A small motor lies in a cradle, under a rigid bracket that deliberately doesn't touch it. Please design the piece that fills the gap and keeps the can pressed down, so that it neither rattles nor lifts.

Datum: middle of the can's flat top. The flat is 6.6 wide and 15 long. Above it the bracket has a pocket 6.5 wide and 12.7 long, open at both ends, whose ceiling is 1.0 above the can. The pocket's middle lies 0.4 from the datum, toward the can's rear. Can and bracket together may stray by up to 0.4 in height, and the piece must press over that whole range without lifting the bracket off its feet.

The motor's torque is taken elsewhere. The bracket is fitted from above, so the piece must stay in its pocket when the pocket faces down. The can gets warm. Number needed: 40 a year.

Only something soft can press across a gap that varies by 0.4 and still let the bracket seat, so this is foam. At 1.5 thick it is squeezed by a third in the nominal gap of 1.0. If the gap opens to 1.4 a full 1.5 is still squeezed by 0.1, and if it closes to 0.6 the foam yields instead of lifting the bracket. But foam sheet commonly strays by 10%, and at 1.35 it would leave the can loose by 0.05. So the sheet is measured before it is cut, without squeezing it, and used only if it is 1.5 to 1.7 thick without its backing paper.

The outline is 6 x 11. That leaves 0.25 on each side in the pocket and 0.85 at each open end, where the squeezed foam can spread. The corners are rounded to 1, so they don't peel.

It is laser-cut from self-adhesive sheet, which needs no die for 40 pieces. The sheet is microcellular polyurethane foam, which keeps its spring against a warm can, where polyethylene foam would slowly go flat. Its fumes are toxic, so the laser's extraction must run. The adhesive side goes into the pocket and holds the pad there until the bracket is screwed down.

The model, in CadQuery:

```python
"""Motor pad, drawn unsqueezed. The origin is the middle of its lower face, which presses on the can 0.4 behind the datum."""

import cadquery as cq

ROUTER_R = 1
MOTOR_PAD = (6, 11)
MOTOR_PAD_T = 1.5

result = (
    cq.Workplane("XY")
    .rect(*MOTOR_PAD)
    .extrude(MOTOR_PAD_T)
    .edges("|Z")
    .fillet(ROUTER_R)
)
```
